- Keeps one edge of a pleated bellows in place behind the front opening of a lifting column, so that it can be neither pulled out nor pushed into the mechanism.
- Datum: the column's middle plane, and the inner face of the sheet-steel cover's front lip.
- Cover: its lip runs from 25 mm to a bend that begins 56 mm from the middle. The guide is joined to it for good and coated with it. Cover height 351.2 mm.
- Bellows: edge 35 mm from the middle, pleats 12 mm deep, centred 7 mm behind the lip. It folds and opens over 210 mm of travel and must not rub hard.
- An arm 46 mm wide moves in the opening, centred on the middle plane.
- The column's end plates begin 16 mm behind the lip.
- Splinters and drips may reach the bellows.
- Two per column, 200 a year.

The bellows needs a channel along its edge, and the cover's lip already forms the front of it. A Z section adds the other two sides: 1.5 mm DC01, laser cut and bent twice.

- **Outer flange:** lies flat against the lip, from the bend to 52.75 mm from the middle. That gives almost 14 mm of flat metal for spot welds, outside the channel where they cannot catch the fabric, and stops short of the cover's own bend.
- **Web:** its inner face is 36 mm from the middle, 1 mm beyond the bellows' edge.
- **Rear flange:** 14 mm behind the lip, so the 12 mm pleats have 1 mm in front and behind. It reaches in to 25 mm, level with the lip, and leaves the arm 2 mm on each side.
- **Depth:** 15.5 mm overall, 0.5 mm clear of the end plates.
- **Length:** 351.2 mm, as the cover, so the edge is held over the whole travel. With no holes and equal ends, one shape serves left and right.

The model, in CadQuery:

```python
"""Bellows guide. A Z section behind the cover's lip, in which the bellows' edge runs."""

import cadquery as cq

SHEET = 1.5
COLUMN_H = 352
COLUMN_SLOT = 50
COVER_H = COLUMN_H - 0.8
BELLOWS_W = 70
BELLOWS_DEEP = 12
GUIDE_LAP = 16

web = BELLOWS_W / 2 + 1
back = BELLOWS_DEEP + 2
lap_end = web + SHEET / 2 + GUIDE_LAP


def bends(first, second):
    """Selects the upright edges at two corners of the section."""
    near = cq.selectors.NearestToPointSelector
    return near((*first, 0)) + near((*second, 0))


guide = (
    cq.Workplane("XY")
    .polyline(
        [
            (lap_end, 0),
            (web, 0),
            (web, back),
            (COLUMN_SLOT / 2, back),
            (COLUMN_SLOT / 2, back + SHEET),
            (web + SHEET, back + SHEET),
            (web + SHEET, SHEET),
            (lap_end, SHEET),
        ]
    )
    .close()
    .extrude(COVER_H / 2, both=True)
)

# the inside radius is one thickness
guide = guide.edges(bends((web, 0), (web + SHEET, back + SHEET))).fillet(2 * SHEET)
guide = guide.edges(bends((web + SHEET, SHEET), (web, back))).fillet(SHEET)

result = guide
```
